This is the fixed, inner length of a folding drone arm: it carries a rotor's thrust from the hinge into the body, and a 9 mm cable runs inside it. Measured from the tube's inner end, a 50 mm long clamp for a 30 mm tube covers 2 to 52 mm, with a 4 mm dowel standing up into the tube from below at 27 mm; the hinge's socket, 30.2 mm in bore and 40 mm deep, has its floor at 192 mm and takes a 4 mm blind rivet from each side, level, at 166 mm. The rotor lifts up to 85 N at 586 mm from the same end, spray mist reaches the outer part, and 1,200 are needed a year.

Bending at the clamp's outer edge decides the wall: 85 N × 534 mm = 45 N·m. A 30 x 1.5 mm tube of 6061-T6 sees 50 MPa there, against a yield of about 240 MPa.

The dowel's hole lies underneath, on the stretched side. At the clamp's middle the moment is at most 47.5 N·m, or 52 MPa; even three times that at the hole's edge is 156 MPa.

The tube is sawn to 192 mm, so it reaches the socket's floor. The 27 mm bore leaves ample room for the cable. The dowel's hole is 4.1 mm through the lower wall only, and the rivets' hole is 4.1 mm through both sides. All are drilled in one jig, because the angle between them sets the hinge level. Anodising follows.

CAD program (CadQuery, mm):

```python
"""Inner tube, along z from its inner end at z = 0; +x points down on the drone."""

import cadquery as cq

FOLD_R = 314
ARM_D = 30
INNER_WALL = 1.5
RIVET_HOLE = 4.1
CLAMP_R = 141
CLAMP_L = 50
DOWEL_D = 4
INNER_SEAT = 8
INNER_RIVET = 34
INNER_TUBE_R = CLAMP_R - CLAMP_L / 2 - 2
INNER_TUBE_L = FOLD_R - INNER_SEAT - INNER_TUBE_R
INNER_TUBE_RIVET, TUBE_DOWEL = INNER_TUBE_L + INNER_SEAT - INNER_RIVET, CLAMP_R - INNER_TUBE_R


def tube(d, wall, length, cross_holes=()):
    """A sawn tube along z from 0, with rivet holes along y."""
    part = cq.Workplane("XY").circle(d / 2).circle(d / 2 - wall).extrude(length)
    for z in cross_holes:
        part = part.cut(cq.Workplane("XZ").center(0, z).circle(RIVET_HOLE / 2).extrude(d, both=True))
    return part


dowel_hole = cq.Workplane("YZ").center(0, TUBE_DOWEL).circle((DOWEL_D + 0.1) / 2).extrude(ARM_D)

result = tube(ARM_D, INNER_WALL, INNER_TUBE_L, [INNER_TUBE_RIVET]).cut(dowel_hole)
```
